- Job: seal the door of a clean transport pod against its shell, for months at a time.
- Datum: the door's edge, 365 x 307 mm with 19 mm corners, measured inward; heights from the flat of the door's rim.
- Door rim: flat from 1.4 to 11.5 mm in, with a groove from 3 to 8 mm in, 6.5 deep.
- Shell: a flat shoulder faces the rim, to at least 9.5 mm in. It stands 3.5 mm off when the door is locked, 3.7 with the latches' play, and 3.2 while the port pushes the door home.
- Inside pressure: up to 1 kPa of nitrogen.
- Closing force: four light plastic latches already carry 37 N each, so the seal may add only a little.
- Care: washed in deionised water, dried at 70 °C. It wears, and must be replaceable.
- Quantity: 3,000 a year.

Light latches decide the section. A solid cord needs about 1 N/mm, or 1,300 N round the door. A lip that bends needs far less: with rubber of 5 MPa, 5 x 1.1³ x 1.4 / (4 x 5.1 x 3.65²) = 0.034 N/mm. That makes some 45 N in all, or 11 N a latch, still to be tested.

- The lip stands 4.9 mm free and is pressed to 3.5. With 0.2 mm of latch play, 1.2 mm of squeeze remains.
- It thins from about 1.25 mm at the root to 0.9 at the tip, and leans toward the inside of the pod. Gas pressure therefore presses it onto the shoulder.
- The head rests on the rim on both sides of the groove, and the foot ends 1 mm above the groove's floor. The rim alone sets the lip's height.
- Beads on the foot are 5.7 mm across in a 5 mm groove. They hold it without glue, so it can be pulled out and replaced.

It is compression-moulded in FKM, which keeps its spring when bent for months. The mould parts under the head, away from the lip and the beads.

The part in CadQuery (millimetres):

```python
"""Gasket."""

import cadquery as cq

DOOR_W = 365
DOOR_H = 307
DOOR_R = 19
GROOVE = (3, 8)
LIP_H, FOOT_BEAD = 4.9, 0.35  # the gasket's free height, and its beads


def round_door(section):
    """A ring of that section (inset, height above the rim's flat) along the door's edge."""
    x, y, r = DOOR_W / 2, DOOR_H / 2, DOOR_R
    path = (
        cq.Workplane("XY")
        .moveTo(x, 0)
        .lineTo(x, y - r)
        .tangentArcPoint((x - r, y), relative=False)
        .lineTo(-x + r, y)
        .tangentArcPoint((-x, y - r), relative=False)
        .lineTo(-x, -y + r)
        .tangentArcPoint((-x + r, -y), relative=False)
        .lineTo(x - r, -y)
        .tangentArcPoint((x, -y + r), relative=False)
        .close()
    )
    return (
        cq.Workplane("XZ")
        .polyline([(DOOR_W / 2 - inset, z) for inset, z in section])
        .close()
        .sweep(path)
    )


def make_gasket():
    """A beaded foot in the door's groove, and a lip that the shell's shoulder bends back. It is drawn unbent"""
    a, b = GROOVE
    return round_door([(a + 0.5, -5.5), (a - FOOT_BEAD, -3.9), (a - FOOT_BEAD, -3.5), (a + 0.1, -3), (a + 0.1, 0), (a - 1.5, 0), (a - 1.5, 1.2), (a + 2.6, LIP_H), (a + 3.9, LIP_H), (a + 0.7, 1.5),
                       (b + 2, 1.5), (b + 2, 0), (b - 0.1, 0), (b - 0.1, -3), (b + FOOT_BEAD, -3.5), (b + FOOT_BEAD, -3.9), (b - 0.5, -5.5)])


result = make_gasket()
```
